A small camera drone wears a headlight in its nose, and this is the bright, metallic-looking face that the buyer sees first. It fills an opening 41 mm wide and 9.6 mm high with round ends, and rests 2.6 mm behind the nose's front face on the flat front of a milky light cup, to which it is glued. The cup glows over a field 36.3 x 4.9 mm, centred in the opening, and as much of that light as possible should get out forward. The face may stand up to 0.5 mm proud of the nose. It carries no load beyond a fingertip and is used outdoors; 30,000 are needed a year.

The part has to look like metal and still pass light. I mould it in ABS, which takes chrome plating well, and chrome it. Plating blocks light, so the 1 mm back plate has 14 slits, each 1 x 4.6 mm. They span 34.8 mm of the field's 36.3 mm.

Fifteen upright ribs at 2.6 mm pitch stand between and beside the slits. They are about 1.4 mm thick at the root and taper by 7 degrees a side, which frees them from the mould and opens the gaps toward the front. Seen from the side, each rib has two soft crests that catch the light at different heights. The higher one ends about 0.2 mm proud of the nose.

The outline is 0.3 mm smaller than the opening. Both round ends are also cut flat, leaving 39.8 mm overall, so that the gate's stub at one end cannot touch the nose.

CAD program (build123d, mm):

```python
"""Headlight grille, drawn in its place in the drone: forward is -x, the nose's front face lies at x = 3, and the opening's middle at y = 0, z = 53.2."""

import math
from build123d import *

GATE_ROOM = 0.6  # an edge that carries a gate stands back from its neighbour, to leave room for the vestige
NOSE = 3
LAMP_Z, LAMP_W, LAMP_H = 53.2, 41, 9.6  # headlight opening
LAMP_SEAT = 6.6
LAMP_BACK = 10.6
RIB_PITCH, RIBS = 2.6, 15
ALONG_X = Plane.YZ  # sketch in y and z
ALONG_Y = Plane.ZX  # sketch in z and x


def tan(degrees):
    return math.tan(math.radians(degrees))


def rect(u0, u1, v0, v1, r=0):
    return [(u0, v0, r), (u1, v0, r), (u1, v1, r), (u0, v1, r)]


def outline(corners, z=0, inset=0):
    """A closed wire at height z through corners (u, v) or (u, v, radius), moved inward by inset."""
    points = [Vector(c[0], c[1], z) for c in corners]
    sense = math.copysign(1, sum(p.cross(q).Z for p, q in zip(points, points[1:] + points[:1])))
    turns = []
    for k, corner in enumerate(corners):
        back, on = (points[k - 1] - points[k]).normalized(), (points[(k + 1) % len(points)] - points[k]).normalized()
        half, middle = math.radians(back.get_angle(on)) / 2, (back + on).normalized()
        move = inset * math.copysign(1, on.cross(back).Z * sense)
        p = points[k] + middle * (move / math.sin(half))
        r = corner[2] - move if len(corner) > 2 and corner[2] else 0
        turns.append((p + back * (r / math.tan(half)), p + middle * (r / math.sin(half) - r), p + on * (r / math.tan(half))))
    edges = []
    for turn, after in zip(turns, turns[1:] + turns[:1]):
        if (turn[0] - turn[2]).length > 1e-6:
            edges.append(Edge.make_three_point_arc(*turn))
        if (turn[2] - after[0]).length > 1e-6:
            edges.append(Edge.make_line(turn[2], after[0]))
    return Wire(edges)


def slab(corners, start, end, draft=0, at=Plane.XY):
    """An outline extruded from start to end, narrowing by its draft."""
    return Solid.make_loft([at * outline(corners, start), at * outline(corners, end, abs(end - start) * tan(draft))], ruled=True)


def block(x0, x1, y0, y1, z0, z1):
    return Solid.make_box(abs(x1 - x0), abs(y1 - y0), abs(z1 - z0), Plane((min(x0, x1), min(y0, y1), min(z0, z1))))


def stadium(w, h):
    return rect(-w / 2, w / 2, LAMP_Z - h / 2, LAMP_Z + h / 2, h / 2 - 0.3)


def gate_flats():
    """Trims both round ends of a plate in the headlight opening.."""
    return block(0, LAMP_BACK, GATE_ROOM - LAMP_W / 2, LAMP_W / 2 - GATE_ROOM, LAMP_Z - LAMP_H, LAMP_Z + LAMP_H)


back = LAMP_SEAT - 1
with BuildPart() as grille:
    add(block(back - 1, back, -25, 25, LAMP_Z - 6, LAMP_Z + 6))
    for k in range(RIBS):
        y = (k - (RIBS - 1) / 2) * RIB_PITCH
        wave = [(5.5, 4.6), (3.1, 2.7, 0.8), (-0.2, 4.1, 5), (-3.7, 2.9, 0.8), (-5.5, 4.6), (-5.5, back - 0.5), (5.5, back - 0.5)]
        add(slab([(LAMP_Z + p[0], *p[1:]) for p in wave], y - 1, y + 1, 0, ALONG_Y)
            & slab(rect(y - 0.75, y + 0.75, 40, 66), back - 0.5, NOSE - 0.4, 7, ALONG_X))
    add(slab(stadium(LAMP_W - 0.3, LAMP_H - 0.3), back, NOSE - 1, 0, ALONG_X) & gate_flats(), mode=Mode.INTERSECT)
    with BuildSketch(ALONG_X.offset(back)):  # slits for the light
        with Locations((0, LAMP_Z)), GridLocations(RIB_PITCH, 0, RIBS - 1, 1):
            Rectangle(1, 4.6)
    extrude(amount=-1, mode=Mode.SUBTRACT)

result = grille.part
```
